- Gives a 1 kg indoor robot its grip on hard floors and printed mats.
- The axle runs 42.5 mm above the floor. The deck's underside is 49 mm above the axle.
- Datum: the wheel's middle plane, on the axle line.
- The wheel body has a radius of 33.5 mm and ends at ±14.5 mm. Two grooves run round it from 11 to 13.2 mm either side of the datum, down to a radius of 32 mm.
- Carries up to 16 N on a bump and passes on 0.2 N m without creeping round.
- Must climb a 3 mm step, which takes a friction coefficient of 0.4.
- Fitted and removed by hand, without glue. No air.
- 1,000 a year.

Natural rubber grips well above 0.4 and stretches enough to go on by hand. I compression-mould it: two halves form the side walls and the hollow, and four segments form the tread.

A bead on each side drops into the wheel's groove. Its free radius is 30.8 mm against the groove's 32, so it stays stretched by 4 % and stays on without glue. Whether it creeps round at 0.2 N m needs a test.

With no air, the walls carry the load. The tread is 2 mm thick under the knobs and the sides are nearly 3 mm at their fullest, so the tyre gives a little on a bump. The hollow is open toward the wheel, which lets the tyre be stripped off the mould.

The tread has seven rows of 36 knobs, 1.5 mm high. Each row is shifted by half a pitch from the next, so knobs always touch the floor somewhere across the width. The crown drops 1.6 mm toward the edges, which eases turning on the spot.

The part in FreeCAD (millimetres):

```python
"""Tyre. About its middle plane."""

import FreeCAD as App
import Part
from FreeCAD import Vector

TYRE_R, TYRE_W, TYRE_WALL, CROWN_DROP = 42.5, 31, 2, 1.6
KNOB_H, KNOB_W, KNOB_ANGLE, KNOB_COUNT, KNOB_ROWS, KNOB_PITCH = 1.5, 3.3, 5, 36, 7, 4.3
RIM_W = 29
RIM_R = 33.5
BED_R = 32
FLANGE, BEAD, STRETCH = 1.3, 2.2, 1.2
SIDES = (-1, 1)
ORIGIN, AXIS = Vector(0, 0, 0), Vector(0, 0, 1)


def row(count, pitch):
    return [(k - (count - 1) / 2) * pitch for k in range(count)]


def crown(offset):
    """Radius of the tread at this distance from its middle."""
    return TYRE_R - CROWN_DROP * (2 * offset / RIM_W) ** 2


def arc(*points):
    return Part.Arc(*[Vector(r, 0, z) for r, z in points]).toShape()


def polyline(*points):
    return Part.makePolygon([Vector(r, 0, z) for r, z in points])


half, edge = RIM_W / 2, RIM_W / 2 - 0.6
tread, shoulder = TYRE_R - KNOB_H, crown(edge) - KNOB_H
belly = (RIM_R + shoulder) / 2
knobs = []
for k, z in enumerate(row(KNOB_ROWS, KNOB_PITCH)):
    a, b, root = z - KNOB_W / 2, z + KNOB_W / 2, crown(z) - KNOB_H - 1.2
    profile = polyline((root, a), (crown(a), a), (crown(b), b), (root, b), (root, a))
    knob = Part.Face(profile).revolve(ORIGIN, AXIS, KNOB_ANGLE)
    start = -KNOB_ANGLE / 2 + (k - KNOB_ROWS // 2) * 180 / KNOB_COUNT
    for i in range(KNOB_COUNT):
        knobs.append(knob.rotated(ORIGIN, AXIS, start + i * 360 / KNOB_COUNT))

heel, toe, inside, bore = half - FLANGE, half - FLANGE - BEAD, edge - 1.6, BED_R - STRETCH
walls = []
for s in SIDES:
    wall = [arc((shoulder, s * edge), (belly, s * TYRE_W / 2), (RIM_R, s * half))]
    wall += polyline(
        (RIM_R, s * half),
        (RIM_R, s * heel),
        (bore, s * heel),
        (bore, s * toe),
        (RIM_R, s * toe),
        (RIM_R + 1.6, s * (inside + 0.8)),
        (shoulder - TYRE_WALL + 0.3, s * inside),
    ).Edges
    walls.append(wall)
outer = arc((shoulder, -edge), (tread, 0), (shoulder, edge))
inner = arc((shoulder - TYRE_WALL + 0.3, -inside), (tread - TYRE_WALL, 0), (shoulder - TYRE_WALL + 0.3, inside))
section = Part.Face(Part.Wire(walls[0] + [inner] + walls[1][::-1] + [outer]))
tyre = section.revolve(ORIGIN, AXIS, 360)

result = tyre.multiFuse(knobs)
Part.show(result)
```
